- Covers the lamp at the outer end of each arm of a spraying drone, and makes its white light green.
- Datum: centre of the arm clamp's end face; z outward, y up.
- The clamp's end is a ring, 40 mm inside and 48 outside, whose bore must be closed. Below it hangs an ear, 16 mm wide, down to y = −37, with M3 threads at (±4.5, −29).
- Light source: a round LED board, 35.9 mm across and 1.6 thick, held by this part, with its face at z = 4. LEDs rise to z = 6. It gives off 2 W.
- Nothing may hang below y = −37, where a spray fork is fixed.
- Knocks in transport, thrown grit, hosing, sun.
- To be seen from ahead and from the side of the arm.
- 6,000 a year.

A lamp at the very end of an arm gets knocked, so the lens is polycarbonate, moulded in transparent green. At 2 W it stays cool enough for that.

A dome, 21 mm high, sends light to the sides as well as ahead. Its wall is about 2.5 mm thick. The foot is 40.8 mm across, just enough to close the 40 mm bore; eight ribs outside it reach 44 mm and rest on the clamp's ring. Three low rings stand on the crown.

Inside, a recess of 36 to 36.2 mm takes the LED board. It ends in a step at z = 4 that the board's face meets, so the board is set by the lens and glued there.

A tab reaches down over the ear to y = −35. Two 3.4 mm holes match its threads, and the M3 heads lie in a pocket on a 3 mm floor. A second pocket from behind keeps the 9 mm tab from sinking.

The model, in CadQuery:

```python
"""Lamp lens. A ribbed dome with rings on its face and a tab; z runs along the arm and the tab hangs toward -y."""

import math
import cadquery as cq

EAR_Z = -28
LAMP_SCREWS = [(-4.5, EAR_Z - 1), (4.5, EAR_Z - 1)]


def tan(degrees):
    return math.tan(math.radians(degrees))


def height(profile, x):
    (x0, z0), (x1, z1) = next(pair for pair in zip(profile, profile[1:]) if x <= pair[1][0])
    return z0 + (z1 - z0) * (x - x0) / (x1 - x0)


def about_z(profile):
    """Half a section (radius, z), revolved."""
    return cq.Workplane("XZ").polyline(profile).close().revolve(360, (0, 0), (0, 1))


LAMP_PROFILE, LAMP_RINGS = [(20.4, 0), (20, 11), (18, 16.5), (13, 20), (0, 21)], (4, 8, 12)

lens = about_z([(0, 0), *LAMP_PROFILE])
for r in LAMP_RINGS:
    z = height(LAMP_PROFILE[::-1], r)
    lens = lens.union(about_z([(r - 1, z - 0.5), (r - 0.3, z + 0.6), (r + 0.3, z + 0.6), (r + 1, z - 0.5)]))

tab = cq.Workplane("XY").polyline([(-11, -18), (-9.5, -35), (9.5, -35), (11, -18)]).close().extrude(9, taper=2)
lens = lens.union(tab)

rib = cq.Workplane("XY").polyline([(19, -1), (22, -0.8), (22, 0.8), (19, 1)]).close().extrude(10, taper=1.5)
for i in range(8):
    lens = lens.union(rib.rotate((0, 0, 0), (0, 0, 1), 22.5 + 45 * i))

hollow = about_z([(0, 0), (18.1, 0), (18, 4), (17.6, 4), (17.5, 10.5), (16, 15), (12.3, 17.8), (0, 18.7)])
screw_holes = cq.Workplane("XY").pushPoints(LAMP_SCREWS).circle(3.4 / 2).extrude(4)
# The pocket widens toward the top of the tab
pocket = (
    cq.Workplane("XY", origin=(0, EAR_Z - 1, 3))
    .rect(15.6, 6.4)
    .workplane(offset=7)
    .rect(15.6 + 14 * tan(2), 6.4 + 14 * tan(2))
    .loft(ruled=True)
)
slot = cq.Workplane("XY", origin=(0, -21.8, 0)).rect(16.8, 3.6).extrude(6.6, taper=2)

result = lens.cut(hollow).cut(screw_holes).cut(pocket).cut(slot)
```
